- End stop for the first sliding stage of a telescopic robot arm.
- Lengths are from the elbow axis, the others from the arm's centreline.
- The fixed outer tube has an inner side face 26 mm out, a 4 mm wall and an inside height of 88 mm.
- The sliding tube's side is 20 mm out. It carries two round plastic buttons, 16 mm in diameter and 5.8 high, at 31.5 mm above and below centre.
- At full stroke the buttons' front edges must meet the stop at 421 mm.
- A wiper fills the gap from 476 mm on, and a guard covers the tube's outside from 467 mm.
- The drive can push with 1.9 kN if the end switch fails.
- Fitted through the tube's open front end. 12 a year.

There are 6 mm between the tubes, and the stop has to catch the buttons without touching the sliding tube. A flat plate 5 mm thick leaves 1 mm of clearance and overlaps the buttons by 4.8.

It is 82.8 mm high, so one straight edge meets both buttons, which reach 39.5 mm from centre. It runs from 421 to 462 mm and ends well before the wiper.

Two M4 screws from outside hold it, at 453 mm, where their 12 mm washers stay clear of the guard. The threads are in the plate, so there are no nuts to hold inside the tube, only the plate itself until the first screw has caught. At 1.9 kN each screw carries 950 N, about 108 MPa of shear if friction gives no help.

The outline is laser-cut from 5052 sheet and needs no bend; only the two holes are tapped.

CAD program (FreeCAD, mm):

```python
"""Stop plate."""

import FreeCAD as App
import Part
from FreeCAD import Vector

Y = Vector(0, 1, 0)


def grid(us, vs):
    return [(u, v) for u in us for v in vs]


def both(v):
    return (-v, v)


SECTIONS = {  # width, height, wall, corner, from, to; fully out they overlap by 141. The two inner ones are stock tube
    "outer": (60, 96, 4, 6.5, 17, 538), "middle": (40, 80, 2.5, 0.5, 17, 552), "inner": (30, 70, 2, 0.5, 31, 556)}
STROKE = 380
TAIL_X = {"middle": 33, "inner": 43}
SLIDES = {"middle": {"in": "outer", "pad": 32, "button": 16, "peg": 8, "z": 31.5}, "inner": {"in": "middle", "pad": 26, "button": 12, "peg": 7, "z": 29}}
PAD_L = 24
STOP_X = {"outer": TAIL_X["middle"] + STROKE + SLIDES["middle"]["button"] / 2, "middle": TAIL_X["inner"] + STROKE + PAD_L}
STOP_SCREWS = grid([453], both(37))


def at_y(y, spots):
    return [Vector(x, y, z) for x, z in spots]


def drilled(shape, d, points, out, depth):
    """Holes into a face that looks toward out."""
    return shape.cut([Part.makeCylinder(d / 2, depth, p, -out) for p in points])


def block(xs, ys, zs, radius, along):
    """A block between limits, its edges along one axis rounded."""
    solid = Part.makeBox(xs[1] - xs[0], ys[1] - ys[0], zs[1] - zs[0], Vector(xs[0], ys[0], zs[0]))
    edges = [e for e in solid.Edges if e.tangentAt(e.FirstParameter).cross(along).Length < 1e-6]
    return solid.makeFillet(radius, edges)


def bore_of(name):
    width, height, wall = SECTIONS[name][:3]
    return width / 2 - wall, height / 2 - wall


wall = -bore_of("outer")[0]
plate = block((STOP_X["outer"], STOP_SCREWS[0][0] + 9), (wall, wall + 5), both(41.4), 2, Y)
plate = drilled(plate, 4, at_y(wall, STOP_SCREWS), -Y, 5)

result = plate
Part.show(result)
```
